This is the bottom rear member of a bolted test cage. It carries the ends of the floor joists, three posts and a loading column that slides along its outside.

- End plates 2,500 mm apart close it. Each is held by four M8 screws on a 45 mm square that enter 19 mm.
- Underside 35 mm above the floor, top at 125 mm.
- Two levelling feet, 123 mm from each end and on the centreline. Their M16 studs rise up to 29 mm into the underside.
- Joist brackets on the front face and the column's slot bars on the rear face, in rows 22.5 and 67.5 mm above the underside. The bars must slide.
- Worst load: 3,000 N down at a joist 960 mm from the left end, and 830 N outward from the column.
- Dry laboratory; 20 a year.

The sliding column needs continuous grooves, and the brackets need fixings in the same two rows. A 90 mm square slotted 6063 profile gives both without machining, so the part is sawn to 2,500 mm, drilled in a jig and anodised.

The feet stand 2,254 mm apart. The joist load bends the sill by 3,000 × 837 × 1,417 / 2,254 = 1.58 kN m. On the outer walls alone, 146 cm⁴, that is 49 MPa, which is safe. Stiffness is the weak side: even with its groove walls, inner webs and cores, 276 cm⁴ in all, the bare sill would sag about 3 mm there, so it relies on the floor plate to share the load.

All four cores are tapped M8, 24 mm deep, at both ends. This leaves 5 mm beyond the screws. Two 17 mm holes, 32 mm deep, clear the M16 studs with 3 mm above them at their highest.

The part in FreeCAD (millimetres):

```python
"""Rear sill. It runs along z from its left end, with y up and x toward the rear; the underside is at y = -45."""

import FreeCAD as App
import Part
from FreeCAD import Vector

GRID = 45
SLOT = GRID / 2  # from an edge to the first slot
POST = 2 * GRID
SKIN, WEB, EDGE_R, CORE_BOSS = 4.5, 5, 3, 17
SLOT_SHAPE = [(5, 0), (5, 5), (10, 5), (10, 9), (5.5, 13.5)]  # half width and depth
SLOT_WALL = [(13.5, 1), (13.5, 10.5), (7.5, 16.5)]
END_THREAD = 24
LENGTH = 2500
RIGHT = LENGTH / 2
LEFT = -RIGHT
FOOT_WAY = (17, 32)
FEET = [(-855, -1), (1127, -1), (-1127, 1), (1127, 1)]
Y, Z = Vector(0, 1, 0), Vector(0, 0, 1)


def mirrored(half):
    return half + [(-u, v) for u, v in reversed(half)]


def bar(width, u=0, v=0):
    """A square bar of the full length, centred on (u, v)."""
    return Part.makeBox(width, width, LENGTH, Vector(u - width / 2, v - width / 2, 0))


def slot_bar(half, slot):
    points = [slot.multVec(Vector(u, v, 0)) for u, v in mirrored(half)]
    return Part.Face(Part.makePolygon(points + points[:1])).extrude(Z * LENGTH)


def profile_section():
    cores = [(u, v) for u in (-SLOT, SLOT) for v in (-SLOT, SLOT)]
    slots = [
        App.Placement(Vector(), App.Rotation(Z, angle)) * App.Placement(Vector(u, -POST / 2, 0), App.Rotation())
        for angle in (0, 90, 180, 270)
        for u in (-SLOT, SLOT)
    ]
    outside = bar(POST)
    outside = outside.makeFillet(EDGE_R, [e for e in outside.Edges if e.Length > POST + 1])
    skin = outside.cut(bar(POST - 2 * SKIN))
    web = bar(GRID + WEB).cut(bar(GRID - WEB))
    walls = [slot_bar(SLOT_WALL, slot) for slot in slots]
    bosses = [bar(CORE_BOSS, u, v) for u, v in cores]
    body = skin.multiFuse([web] + walls + bosses).removeSplitter()
    holes = [Part.makeCylinder(3.4, LENGTH, Vector(u, v, 0)) for u, v in cores]
    return body.cut(holes + [slot_bar(SLOT_SHAPE, slot) for slot in slots])


def tap_ends():
    return [
        Part.makeCylinder(8 / 2, END_THREAD, Vector(u, v, z), direction)
        for z, direction in ((0, Z), (LENGTH, -Z))
        for u in (-SLOT, SLOT)
        for v in (-SLOT, SLOT)
    ]


def stud_spots(side, start):
    """Where the studs of the feet enter the front or the rear sill."""
    return [Vector(0, -POST / 2, x - start) for x, s in FEET if s == side]


foot_d, foot_depth = FOOT_WAY
foot_ways = [Part.makeCylinder(foot_d / 2, foot_depth, spot, Y) for spot in stud_spots(1, LEFT)]
sill = profile_section().cut(tap_ends() + foot_ways)

result = sill.removeSplitter()
Part.show(result)
```
